The forearm of a hydraulic toy arm is built from two halves that a child screws together round a cylinder. Design the left half. Positions are forward of and above the elbow's centre; widths are from the seam; left and right are as seen from the front.

- Elbow: 8 mm pin, fork face at 12.3 mm.
- Wrist: 8 mm pin at 141 forward, 28 up, fork face at 12.4 mm.
- Elbow cylinder: rod eye 3.6 mm thick with a 4.2 mm hole, at 46 forward, 18 up. The cylinder, 15.6 mm across, comes up from below and swings.
- Wrist cylinder: a like eye at 94 forward, 55.5 up, held by a 4 mm snap pin that comes from the right and needs a catch 6 mm from the seam.
- Right half: screw bosses at (103, 8), (78, 16) and (24, 6) for 2.6 × 8 mm tapping screws, each with a 5.2 mm spigot that stands 1.2 mm past the seam; at the elbow cylinder's eye a 4.06 mm socket for a peg, its mouth 2.1 mm from the seam.
- A 4 mm water tube runs along the top.
- Loads: 40 N from the elbow cylinder, 40 N from the wrist cylinder; at the wrist 1.5 N down and 0.15 N m.
- 50,000 a year.

The load on the shell as a whole is small. The elbow cylinder's eye is 49.4 mm from the elbow, so its 40 N bends the shell there with at most 40 × 49.4 = 1,976 N·mm, which is about 2 MPa. So the wall is the 1.6 mm that moulds well, in ABS, and light. The half opens across its seam.

The body is 16.5 mm deep and steps down to 12 mm at both ends to fit the forks. Each pivot has a boss with an 8.2 mm bore and a ring that stops 0.15 mm from the fork, so the joint turns freely with little side play.

For the elbow cylinder there is a peg between the halves, and the underside is open 8.5 mm from the seam. The wrist cylinder's eye sits in a raised, slotted ear; the hole there narrows in its last 2.4 mm to catch the snap pin. The bare 1.6 mm roof would be too weak a footing for the ear: the wrist cylinder's 40 N, 17.7 mm above it, bends it with 708 N·mm. The roof before and behind the ear would take half each, over about 12 mm of width in each half: 354 / (24 × 1.6² / 6) = 35 MPa, where ABS yields at about 40. So two ribs stand under the ear, 89 and 101 mm forward, 1 mm thick and 15 mm deep, from the side wall to the seam. One is pushed and the other pulled with 708 / 12 = 59 N, shared by the two halves. Each half's 29.5 N acts about 12 mm from the side wall: 29.5 × 12 / (1 × 15² / 6) = 9 MPa. The right half needs the same two ribs, and its designer is asked for them.

This half has the wells for the three screw heads. A small hook on top holds the tube. Its slot is open at the side, and at a roomy 4.8 mm it would let the 4 mm tube slip out; so it is 3.6 mm high and grips the soft tube.

CAD program (CadQuery, mm):

```python
"""Forearm left.

The origin is the elbow's centre, on the seam. X points to the rear, so forward is -X; Y points up.
The half is drawn toward +Z and mirrored at the end, so that it lies toward -Z, on the left as seen from the front.
ELBOW and WRIST are places in the whole arm; only the step from one to the other counts here.
"""

import cadquery as cq
from math import asin, atan2, cos, dist, pi, radians, sin, tan

DRAFT, SLIGHT = 1, 0.6  # degrees: walls; holes, ribs and bosses
WALL = 1.6
CLEAR_D, BOSS_D, WELL_D, WELL_BOSS_D = 2.9, 5.2, 5.5, 8
SPIGOT, SEAT = 1.2, 3
PIN_D = 4
PIN_HOLE = 4.2
EYE_D = 7.4
CATCH_HOLE, CATCH_L, CATCH_CONE = 3.35, 2.4, 0.7  # the last wall, behind which a barb catches
PIVOT_HOLE = 8.2
PIVOT_BOSS = 11.6
PIVOT_INNER = 6
PIVOT_END_PLAY = 0.15
BLADE_T = 3.6
TUBE_D = 4
ELBOW = (63, 194)
WRIST = (-78, 222)
KNUCKLE_R = 14.5
ARM_HALF, TIP_HALF, NECK_HALF, TIP_R = 16.5, 12, 7, 13
ARM_SIDE = [(-120, 7, 8), (-97, -10, 14), (-60, -7, 10), (-50, 0, 8), (-33, 0, 7), (-33, 24, 7), (-60, 30, 30), (-90, 37, 30), (-120, 43, 7)]
ARM_PANEL = [(-104, 15, 2), (-66, 7, 2), (-66, 22, 2), (-104, 30, 2)]
ARM_EYE, EAR_HALF, ARM_DIMPLE = (-46, 18), 6, (-111, 26)
PITCH_EYE = (-94, 55.5)
EAR_RIBS = [(-101, 22.5), (-89, 20)]  # x and lower edge, 15 mm under the roof
ARM_SCREWS = [(-103, 8, ARM_HALF), (-78, 16, ARM_HALF), (-24, 6, NECK_HALF)]
HOOK_AT = (-76, 33.7)


def polar(origin, radius, angle):
    return origin[0] + radius * cos(radians(angle)), origin[1] + radius * sin(radians(angle))


def shifted(origin, offset, angle=0):
    return polar(polar(origin, offset[0], angle), offset[1], angle + 90)


def between(a, b):
    return b[0] - a[0], b[1] - a[1]


def bends(belt):
    """The direction in which the belt reaches each circle, and the angle through which it turns there."""
    ways = [atan2(b[1] - a[1], b[0] - a[0]) - asin((b[2] - a[2]) / dist(a[:2], b[:2])) for a, b in zip(belt[-1:] + belt, belt)]
    turns = [(out - way + pi) % (2 * pi) - pi for way, out in zip(ways, ways[1:] + ways[:1])]
    return [(way, turn + 2 * pi * (circle[2] > 0 and turn < -1e-9)) for way, turn, circle in zip(ways, turns, belt)]


def with_radius(circle, bend, radius):
    (x, y, r), (way, turn) = circle, bend
    move = 0 if radius == r else (r - radius) / cos(turn / 2)
    return x + move * sin(way + turn / 2), y - move * cos(way + turn / 2), radius


def rounded(corners):
    """The belt of a polygon whose corners (x, y, r) are rounded."""
    sharp = [(x, y, 0) for x, y, _ in corners]
    return [with_radius(point, bend, corner[2] * (1 if bend[1] > 0 else -1)) for point, bend, corner in zip(sharp, bends(sharp), corners)]


def oblong(x0, x1, y0, y1, r=0):
    return rounded([(x0, y0, r), (x1, y0, r), (x1, y1, r), (x0, y1, r)])


def offset(belt, inset, least=0):
    """The belt moved inward. Sharp corners stay sharp, and no outside corner gets a radius under least."""
    out = []
    for (x, y, r), bend in zip(belt, bends(belt)):
        radius = max(r - inset, least, 0.1) if r > 0 else min(r - inset, -0.1) if r < 0 else least * (bend[1] > 0)
        out.append(with_radius((x, y, r - inset), bend, radius))
    return out


def wire(belt, z):
    def on(circle, way):
        return circle[0] + circle[2] * sin(way), circle[1] - circle[2] * cos(way)

    corners = bends(belt)
    outline = cq.Workplane("XY", origin=(0, 0, z)).moveTo(*on(belt[-1], sum(corners[-1])))
    for circle, (way, turn) in zip(belt, corners):
        outline = outline.lineTo(*on(circle, way))
        if circle[2]:
            outline = outline.threePointArc(on(circle, way + turn / 2), on(circle, way + turn))
    return outline.wire().val()


def prism(belt, z0, z1, inset=0, edge=0, draft=DRAFT):
    """The outline at z0, extruded to z1 with draft (a negative draft widens), the far edge rounded."""
    lean = abs(z1 - z0) * tan(radians(draft))
    if inset or edge:
        belt = offset(belt, inset, edge + lean + 0.3 if edge else 0)
    solid = cq.Workplane(obj=cq.Solid.makeLoft([wire(belt, z0), wire(offset(belt, lean), z1)], True))
    return solid.faces(">Z" if z1 > z0 else "<Z").edges().fillet(edge) if edge else solid


def turned(profile):
    """A profile of (radius, position along the axis), revolved."""
    return cq.Workplane("XZ").polyline(profile).close().revolve(360, (0, 0, 0), (0, 1, 0))


def post(at, d, z0, z1, draft=DRAFT, edge=0):
    """A round boss or hole, d across at z0."""
    solid = turned([(0, z0), (d / 2, z0), (d / 2 - abs(z1 - z0) * tan(radians(draft)), z1), (0, z1)])
    if edge:
        solid = solid.faces(">Z" if z1 > z0 else "<Z").edges().fillet(edge)
    return solid.translate((at[0], at[1], 0))


def swelling(belt, height, edge, wall=0):
    """One swelling of a half shell, or with a wall the room inside it."""
    z0, inset, radius = (-1, wall, max(edge - wall, 0.4)) if wall else (0, 0, edge)
    if len(belt) == 1:
        return post(belt[0], 2 * (belt[0][2] - inset), z0, height - wall, edge=radius)
    return prism(belt, z0, height - wall, inset, radius)


def half_shell(swellings, wall=WALL, trim=()):
    body = swelling(*swellings[0])
    for s in swellings[1:]:
        body = body.union(swelling(*s))
    for solid in trim:
        body = body.union(solid)
    for s in swellings:
        body = body.cut(swelling(*s, wall))
    return body


def catch_hole(at, z0, z1):
    """A hole for a snap pin that comes in at z1 and catches at z0."""
    way = 1 if z1 > z0 else -1
    step, end = z0 + way * CATCH_L, z0 - way * 0.5
    mouth = PIN_HOLE / 2 + abs(z1 - step) * tan(radians(SLIGHT))
    return turned([(0, z1), (mouth, z1), (PIN_HOLE / 2, step), (CATCH_HOLE / 2, step - way * CATCH_CONE), (CATCH_HOLE / 2, end), (0, end)]).translate((*at, 0))


def screw_boss(body, at, height):
    """Two half shells meet here: the tapped boss has a spigot, this one a recess for it and a well for the head."""
    return (
        body.union(post(at, WELL_BOSS_D, 0, height - 0.8, -SLIGHT))
        .cut(post(at, BOSS_D + 0.3, 0, SPIGOT, 0))
        .cut(post(at, CLEAR_D, 0, SEAT, 0))
        .cut(post(at, WELL_D, SEAT, height + 5, -SLIGHT))
    )


def eye_boss(body, at, face, height, spigot=1.8):
    """An eye swings between two of these: this one carries the peg, the other a socket that fits its tapered tip."""
    return (
        body.union(post(at, EYE_D, face, height - 0.8, -SLIGHT))
        .union(post(at, PIN_D + 0.05, face, -face - spigot, SLIGHT, 0.6))
        .cut(post(at, EYE_D - 3, face + WALL, height + 5, -SLIGHT))
    )


def pivot_bearing(body, at, face, fork):
    """In the inner link: the bore is narrowest at the outside, where a thrust ring faces the fork."""
    return (
        body.union(post(at, PIVOT_BOSS, PIVOT_INNER, face - 0.8, -SLIGHT))
        .union(post(at, PIVOT_BOSS + 1, face - 0.5, fork - PIVOT_END_PLAY))
        .cut(post(at, PIVOT_HOLE, fork, PIVOT_INNER - 1, -SLIGHT))
    )


ARM_TIP = between(ELBOW, WRIST)

trim = [prism(rounded(ARM_PANEL), ARM_HALF - 1, ARM_HALF + 0.8, draft=25),
        prism([(*PITCH_EYE, 4.4), (PITCH_EYE[0] - 3, 37, 4.4), (PITCH_EYE[0] + 1, 36, 4.4)], 0, EAR_HALF),
        prism(oblong(HOOK_AT[0] - 2, HOOK_AT[0] + 2, HOOK_AT[1] - 3, HOOK_AT[1] + TUBE_D + 2.8, 1), 0, 11)]
half = half_shell([(rounded(ARM_SIDE), ARM_HALF, 5), ([(*ARM_TIP, TIP_R), (-102, 7, 12), (-112, 30, 10.5)], TIP_HALF, 2.5),
                   ([(-44, 13.5, 10), (-2, 0.5, 11.5)], NECK_HALF, 2.5), ([(0, 0, KNUCKLE_R)], TIP_HALF, 0.8)], trim=trim)
half = half.cut(prism([(-100, 21.7, 0.7), (-70, 15.3, 0.7)], ARM_HALF + 2, ARM_HALF + 0.2))
# The hook's slot is 0.4 mm narrower than the tube, to grip it
half = half.cut(prism(oblong(HOOK_AT[0] - 3, HOOK_AT[0] + 3, HOOK_AT[1] + 1, HOOK_AT[1] + TUBE_D + 0.6), 12, 4))
half = half.cut(post(ARM_DIMPLE, 3.5, ARM_HALF - 0.6, ARM_HALF + 1, -15))
half = pivot_bearing(half, (0, 0), TIP_HALF, TIP_HALF + 0.3)
half = pivot_bearing(half, ARM_TIP, TIP_HALF, TIP_HALF + 0.4)
# Ribs under the ear's front and rear edges carry its load to the side wall
for x, y in EAR_RIBS:
    rib = prism(oblong(x - 0.5, x + 0.5, y, y + 20), 0, ARM_HALF, draft=-SLIGHT)
    half = half.union(rib.intersect(swelling(rounded(ARM_SIDE), ARM_HALF, 5, 0.8)))
# The ear's slot, the opening for the elbow cylinder and the screws
half = half.cut(prism([(*shifted(PITCH_EYE, (-6, 2)), 13), (*shifted(PITCH_EYE, (8, -1)), 12)], -1, BLADE_T / 2 + 0.3))
half = half.cut(catch_hole(PITCH_EYE, EAR_HALF, 0))
half = half.cut(prism(oblong(-70, -36.5, -12, 10, 2), -1, 8.5))
half = eye_boss(half, ARM_EYE, BLADE_T / 2 + 0.3, ARM_HALF)
for x, y, height in ARM_SCREWS:
    half = screw_boss(half, (x, y), height)

result = half.mirror("XY")
```
